A household water-treatment tank ends in a dome and cannot stand by itself. This part stands it upright on a utility-room floor.

- Tank: 254 ±0.4 mm across. Its wall is straight down to 110 mm above the lowest point, then curves in at 110 mm radius to a flat 34 mm across.
- The tank's wound wall may not be drilled or cut.
- Load: about 80 kg when filled.
- It must stay on when the tank is lifted for moving.
- Assembly force: 600 N at most, from above.
- The floor may be wet; 5 to 30 °C.
- 20,000 a year.

The tank can't be drilled, so the boot has to hold by grip. I mould it in HDPE, which stands wet floors and can bow without cracking. The wall is 3 mm, 275 mm across at the top, and narrows downward by 1° so that it leaves its core.

Twelve ribs follow the dome and end on a 252.5 mm circle, 1.5 mm tight on the tank. They bite from about 101 to 138 mm above the floor, where the tank is at or near full diameter. The thin wall bows between them and keeps them pressed. A cone at the ribs' tops leads the tank in.

I estimate 420 N to press it home and as much to pull it off at first. HDPE relaxes, so the grip after some months needs a pull test. A 42 mm pad in the middle of the floor meets the tank's flat.

The model, in CadQuery:

```python
"""Boot. As moulded: the tips of its ribs stand into the tank by half of BOOT_GRIP."""

import math
import cadquery as cq

TANK_D = 254
TANK_BOTTOM = 4
BOTTOM_R = 110
BOOT_D, BOOT_H, BOOT_WALL, BOOT_RIBS = 275, 155, 3, 12
BOOT_GRIP = 1.5  # the crush ribs' interference on the tank's diameter; the boot's wall bows between them and keeps them pressed


def slope(length, degrees):
    return length * math.tan(math.radians(degrees))


def turn(rows):
    """A solid of revolution through rows of (diameter, height)."""
    points = [(0, rows[0][1]), *((d / 2, z) for d, z in rows), (0, rows[-1][1])]
    return cq.Workplane("XZ").polyline(points).close().revolve(360, (0, 0, 0), (0, 1, 0))


def post(d, start, end, draft=0):
    """A round boss or hole that narrows from start to end by its draft."""
    return turn([(d, start), (d - 2 * slope(abs(end - start), draft), end)])


cradle = (
    cq.Workplane("XZ")
    .moveTo(0, TANK_BOTTOM)
    .lineTo(TANK_D / 2 - BOTTOM_R, TANK_BOTTOM)
    .tangentArcPoint((TANK_D / 2, TANK_BOTTOM + BOTTOM_R), relative=False)
    .lineTo(TANK_D / 2, BOOT_H)
    .lineTo(0, BOOT_H)
    .close()
    .revolve(360, (0, 0, 0), (0, 1, 0))
    .intersect(post(TANK_D - BOOT_GRIP, 0, BOOT_H))
)

ribs = (  # they cradle the dome and grip the wall
    cq.Workplane("XY", origin=(0, 0, BOOT_WALL))
    .polarArray(BOOT_D / 2 - 20, 0, 360, BOOT_RIBS)
    .rect(40, 3.8)
    .extrude(BOOT_H - 12, taper=0.5)
    .cut(cradle)
    .cut(turn([(TANK_D - 2, BOOT_H - 19), (TANK_D + 10, BOOT_H - 9)]))
    .intersect(post(BOOT_D - BOOT_WALL, BOOT_H, 0, draft=1))
)

boot = (
    post(BOOT_D, BOOT_H, 0, draft=1)
    .faces("<Z")
    .edges()
    .fillet(6)
    .faces(">Z")
    .shell(-BOOT_WALL)
    .union(ribs)
    .union(post(TANK_D / 6, BOOT_WALL, TANK_BOTTOM))  # seat
)

result = boot
```
